A job card 100 mm wide travels with each pod of wafers, on the pod's clear rear wall. We need 50,000 holders a year. Heights are from the conveyor rails' underside; depths run rearwards from the faces of two screw bosses.

- Let a gloved hand drop the card in from above and pull it out.
- Give a label of 70 x 42 mm a place on the outside.
- Leave the wafers above height 160 in view.
- The bosses are 15 mm either side of the middle, at height 143. Their No. 8-32 plastic screws clamp 1.5 mm, and have 14 mm heads with a ridge that needs notches to lock in.
- The base offers a slot 11 x 2.9 mm, 3 mm deep, its top at height 3 and its centre at depth 8.75.
- The rear wall is at depth −8.5. Below height 20 the base leaves a bay 119 mm wide.
- The only load is the card, but nothing may rattle or trap wash water. Drying is at 70 °C.

A card needs little strength, so this is a thin tray, injection moulded in PC with 2.5 mm walls. It is open towards the pod, whose wall serves as its back. A 1 mm gap there lets wash water run out.

The pocket is about 111 mm wide inside, which leaves a 100 mm card some 5 mm each side. The card enters through a 2.5 mm mouth between the front wall and a cross piece that carries the screws. The cross piece starts just above the front wall's top edge, so the mould halves can meet through the mouth and no slide is needed.

Two screws hold the top. Their heads sit in recesses 1 mm deep, over 1.5 mm of wall with notches for the locking ridge. Below, a tongue 10 x 2.5 mm stands in the base's slot, so the foot needs no screw. The lowest 35 mm of the tray bows rearwards, which brings its floor over that slot.

A field of 72 x 44 mm, sunk by 0.3 mm, takes the label.

The part in FreeCAD (millimetres):

```python
"""Card holder. z is the height over the rails' underside. The screw bosses' faces, depth 0, are at y = -166;
depth grows towards -y, which is the pod's rear and the holder's front."""

import FreeCAD as App
import Part
from FreeCAD import Vector
from math import pi, radians, tan

DRAFT = 0.7
PLATE = 3  # the cutter for the screw holes is 1 longer than this
WINDOW_Y = -157.5
CLEAR = 0.5
CARD_W, CARD_T, CARD_BACK, CARD_FRONT, CARD_BOW = 116, 2.5, WINDOW_Y - 1, -173.5, -177.5
CARD_Z, CARD_STEP, CARD_LIP, CARD_EAR, CARD_TOP = 5, 40, 129, 140, 157
LABEL_W, LABEL_H, LABEL_Z = 72, 44, 64  # shallow field for a label
STUD_X, STUD_Z, STUD_Y = 15, 143, -166
TONGUE_W, TONGUE_Y = 10, -173.5  # the holder's foot stands in a slot of the base
STUD = (4.17, 0.794, 9.85)  # diameter, pitch, length: No. 8-32 UNC
HEAD_D = 14
LOCK_H = 0.2
STUD_H, STUD_SEAT = 2.5, 1.5  # a stud's low head is sunk, and leaves this wall under it


def both(points):
    """A half outline and its mirror image, as one loop."""
    return [*points, *[(-x, y) for x, y in reversed(points)]]


def prism(points, direction):
    """A closed outline, extruded."""
    return Part.Face(Part.makePolygon([*points, points[0]])).extrude(direction)


def facing(x, y, z, way=1):
    """A frame whose normal points to the front (-y), or to the back with way=-1."""
    return App.Placement(Vector(x, y, z), App.Rotation(Vector(1, 0, 0), 90 * way))


def rounded_rectangle(w, h, r, z):
    x, y = w / 2 - r, h / 2 - r
    up = Vector(0, 0, 1)

    def corner(cx, cy, quarter):
        circle = Part.Circle(Vector(cx, cy, z), up, r)
        return Part.ArcOfCircle(circle, quarter * pi / 2, (quarter + 1) * pi / 2).toShape()

    def side(x1, y1, x2, y2):
        return Part.LineSegment(Vector(x1, y1, z), Vector(x2, y2, z)).toShape()

    return Part.Wire([
        corner(x, y, 0),
        side(x, y + r, -x, y + r),
        corner(-x, y, 1),
        side(-x - r, y, -x - r, -y),
        corner(-x, -y, 2),
        side(-x, -y - r, x, -y - r),
        corner(x, -y, 3),
        side(x + r, -y, x + r, y),
    ])


def pad(place, w, h, r, length):
    """A rectangular boss or core with round corners, thinning along its normal."""
    slope = length * tan(radians(DRAFT))
    base = rounded_rectangle(w, h, r, 0)
    end = rounded_rectangle(w - 2 * slope, h - 2 * slope, r - slope, length)
    return Part.makeLoft([base, end], True, True).transformed(place.toMatrix())


def ridge(length):
    """The ridge under a screw's head that locks it."""
    x = -length / 2
    return prism([Vector(x, -0.6, 0), Vector(x, 0.6, 0), Vector(x, 0, -LOCK_H)], Vector(length, 0, 0))


def stud_hole(place):
    """A clearance hole, with a star of notches that the head's ridge clicks into."""
    hole = Part.makeCylinder((STUD[0] + 0.6) / 2, PLATE + 1, Vector(0, 0, 0), Vector(0, 0, -1))
    notches = [ridge(HEAD_D - 1).rotated(Vector(0, 0, 0), Vector(0, 0, 1), angle) for angle in range(0, 180, 45)]
    r, depth = (HEAD_D + 0.6) / 2, STUD_H + 1
    head = Part.makeCone(r, r + depth * tan(radians(DRAFT)), depth)
    return hole.multiFuse([*notches, head]).removeSplitter().transformed(place.toMatrix())


def card_tray(inset):
    """The pocket of the card holder, and below it a band that bows out with the base."""
    def box(top, depth):
        back = facing(0, CARD_BACK, (CARD_Z + top) / 2)
        return pad(back, CARD_W - 2 * inset, top - CARD_Z - 2 * inset, 6 - inset, depth)

    sections = []
    x = CARD_W * 0.6
    for z, middle, sag in ((CARD_Z, CARD_BOW, 5), (CARD_STEP, CARD_FRONT - 2, 1.5)):
        left, right = Vector(-x, middle + sag + inset, z), Vector(x, middle + sag + inset, z)
        bow = Part.Arc(left, Vector(0, middle + inset, z), right).toShape()
        rest = Part.makePolygon([right, Vector(x, 0, z), Vector(-x, 0, z), left])
        sections.append(Part.Wire([bow, *rest.Edges]))
    band = Part.makeLoft(sections, True, True).common(box(CARD_STEP, 25))

    tray = box(CARD_TOP, CARD_BACK - CARD_FRONT - inset)
    front = [e for e in tray.Edges if e.CenterOfMass.y < CARD_FRONT + inset + 0.1]
    tray = tray.makeFillet(3 - inset, front)
    return tray.fuse(band).removeSplitter()


half, tab = CARD_W / 2, STUD_Y - CARD_T
part = card_tray(0).cut(card_tray(CARD_T))
part = part.cut(pad(facing(0, CARD_FRONT, LABEL_Z, -1), LABEL_W, LABEL_H, 5, 0.3))

# the side walls end in ears
ears = [
    (CARD_BACK + 1, CARD_EAR + 0.2),
    (tab, CARD_EAR),
    (CARD_FRONT + CARD_T + 1, CARD_LIP),
    (CARD_FRONT - 1, CARD_LIP - 2),
    (CARD_FRONT - 1, CARD_TOP + 1),
    (CARD_BACK + 1, CARD_TOP + 1),
]
part = part.cut(prism([Vector(-CARD_W, y, z) for y, z in ears], Vector(2 * CARD_W, 0, 0)))

outline = both([(half - 1, CARD_LIP), (half - 1, CARD_EAR - 0.5), (half - 3, CARD_EAR - 0.5), (45, CARD_LIP + 2), (32, CARD_TOP)])
plate = prism([Vector(x, STUD_Y, z) for x, z in outline], Vector(0, -CARD_T, 0))
corners = [e for e in plate.Edges if e.BoundBox.YLength > 1 and abs(e.CenterOfMass.x) < 46]
plate = plate.makeFillet(4, corners)
part = part.fuse(plate).removeSplitter()

for x in (STUD_X, -STUD_X):
    part = part.cut(stud_hole(facing(x, STUD_Y - STUD_SEAT, STUD_Z)))

tongue = pad(facing(0, TONGUE_Y, (CLEAR + CARD_Z + 1) / 2), TONGUE_W, CARD_Z + 1 - CLEAR, 0.5, CARD_T)
result = part.fuse(tongue).removeSplitter()
Part.show(result)
```
